We need the moulding that joins a cabinet's plinth to the narrower case above it, along the right side. Measure from the case's outer right face, its back, and the plinth's top.

- Below: a plinth board from 13 to 35 mm outside the face. Corner blocks, level with its top, lie 22 to 70 and 420 to 468 mm from the back and reach well inwards.
- Above, at 33 mm: the case, with an 18 mm side and an 18 mm bottom. Two 4 x 40 wood screws come down through the bottom, 32 mm inside the face, 130 and 330 mm from the back.
- In front: the same profile crosses the case's front, 455 mm from the back, and must meet this one cleanly.

Stay behind the plinth's face, and within 125 mm inwards, where the levelling feet begin. The side brings down 800 N. The finish is paint, in a heated room. 200 a year.

The piece has to carry the case inboard of the plinth board and look like a stepped base. I run it in pine on the moulder, as one section along the grain, because paint hides the wood.

It is 33 mm high. It projects 34 mm at the bottom, 1 mm behind the plinth's face, and steps back through a 15 mm cove to 10 mm at the top. Inwards it reaches 50 mm, so it lies under the whole case side and takes the screws. Even without help from the plinth board, 800 N spread over the 350 mm between the blocks gives 35 N·m. On the 50 x 33 part that is about 4 MPa, which pine carries easily.

The front end is mitred at 45 degrees on the case's corner; the back is square. Two 2.8 mm pilot holes, 23 mm deep, take the screws and leave 10 mm of wood below.

CAD program (CadQuery, mm):

```python
"""Right base mould."""

import cadquery as cq

PANEL_T = 18
SCREW = {"case": (4, 40)}  # wood screws
BASE_MOULD = [(34, 0), (34, 4), (28, 10, -6), (26, 10), (26, 12), (13, 24, 15), (13, 30), (10, 33, -3)]
BASE_MOULD_IN = 50
BASE_W, BASE_D = 1000, 455
BASE_SCREWS = [(468, -130), (468, -330)]  # into the mouldings


def section(profile, back=0):
    face = cq.Workplane("XZ").moveTo(-back, profile[0][1])
    for p in profile:
        if len(p) == 3:
            face = face.radiusArc(p[:2], p[2])
        else:
            face = face.lineTo(*p)
    return face.lineTo(-back, profile[-1][1]).close()


def side_run(profile, depth, back=0):
    """A moulding along a right side of this depth, mitred in front."""
    waste = (
        cq.Workplane("XY", origin=(0, -depth, -1))
        .polyline([(-200, 200), (-200, -200), (200, -200)])
        .close()
        .extrude(profile[-1][1] + 2)
    )
    return section(profile, back).extrude(depth + 100).cut(waste)


d, length = SCREW["case"]
mould = (
    side_run(BASE_MOULD, BASE_D, BASE_MOULD_IN)
    .copyWorkplane(cq.Workplane("XY", origin=(0, 0, BASE_MOULD[-1][1])))
    .pushPoints([(x - BASE_W / 2, y) for x, y in BASE_SCREWS])
    .hole(0.7 * d, length - PANEL_T + 1)
)

result = mould
```
